A waiter robot holds its trays on its hands. This frame, hidden in the arms, takes their weight back to a bracket at the shoulders.

Datum: middle of the shoulders, mm.
- Bracket: welded on at the datum, 56 wide.
- Upper arms: hollow, 76 across inside, centred 187 to each side.
- Forearms: level, 286 below the datum. The hands end 397 forward.
- Rack posts, 10 in diameter, welded in upright, 122 and 348 forward in each forearm.
- Steady load: 98 N on each hand, centred 314 forward.
- Worst load: a guest leaning on a tray adds 240 N, 521 forward, shared by both hands at the middle of the edge but nearly all on one at a corner.
- Leads share the hollow arms.

Quantity: 300 a year. It is never seen.

One continuous tube from hand to hand avoids joints at elbows and shoulders, where the moment is highest. I use normalised E355 tube, 22 × 2, bent four times at 44 mm radius, which is twice its diameter. The cut length is about 1.62 m. It leaves room for leads in a 76 mm arm.

The uprights see 98 × 0.314 = 31 N m, or 53 MPa. With a guest leaning centrally it is 93 N m and about 160 MPa; on a corner, 156 N m and 270 MPa. In S235 that is 15% past the yield of 235, and an arm would stay bent. Hence the E355, whose yield of 355 leaves a factor of 1.3.

The posts pass through 10 mm holes in both walls, so they can be welded square and firm. Those holes are the weak spot, as they cut the top and bottom of the tube. At the rear one a central lean gives 67 N m, and one on a corner 115 N m. An open hole would see about 260 and 450 MPa, the second past the yield of E355 too, so the welded post has to restore the section. That weld needs a load test, with the lean on a corner.

The model, in FreeCAD:

```python
"""Arm frame. One tube from hand to hand. Forward is -y, and the brief's datum, the middle of the shoulders, lies at (0, 42, 1190)."""

import FreeCAD as App
import Part
from FreeCAD import Vector

SIDES = (1, -1)  # left, right
SEAM = 42  # shoulders and uprights lie in this upright plane
ARM_X = 187
TRAYS = {"top": (-237, 933, ((153, -129), (ARM_X, -306))), "middle": (-269, 780, ((195, -190), (195, -294))), "bottom": (-309, 634, ((195, -205), (195, -370)))}
TUBE_D, TUBE_WALL, TUBE_R, SHOULDER_Z, FOREARM_Z, HAND_Y = 22, 2, 44, 1190, 904, -335  # normalised E355; S235 would yield
POST_D = 10
POST_Y = (-80, TRAYS["top"][2][1][1])


def both(points):
    return [(side * x, y) for x, y in points for side in SIDES]


def fillet_polyline(points, radius):
    """Wire through the points, with its square corners rounded."""
    edges = []
    start = points[0]
    for before, corner, after in zip(points, points[1:], points[2:]):
        a = corner + (before - corner).normalize() * radius
        b = corner + (after - corner).normalize() * radius
        centre = a + b - corner
        middle = centre + (corner - centre).normalize() * radius
        edges.append(Part.LineSegment(start, a).toShape())
        edges.append(Part.Arc(a, middle, b).toShape())
        start = b
    edges.append(Part.LineSegment(start, points[-1]).toShape())
    return Part.Wire(edges)


def sweep_circle(path, start, radius):
    profile = Part.Wire([Part.makeCircle(radius, start, Vector(0, 1, 0))])
    return path.makePipeShell([profile], True, False)


left = [Vector(ARM_X, HAND_Y, FOREARM_Z), Vector(ARM_X, SEAM, FOREARM_Z), Vector(ARM_X, SEAM, SHOULDER_Z)]
path = fillet_polyline(left + [Vector(-p.x, p.y, p.z) for p in left[::-1]], TUBE_R)
frame = sweep_circle(path, left[0], TUBE_D / 2).cut(sweep_circle(path, left[0], TUBE_D / 2 - TUBE_WALL))
for x, y in both((ARM_X, y) for y in POST_Y):
    frame = frame.cut(Part.makeCylinder(POST_D / 2, 2 * TUBE_D, Vector(x, y, FOREARM_Z - TUBE_D)))

result = frame
Part.show(result)
```
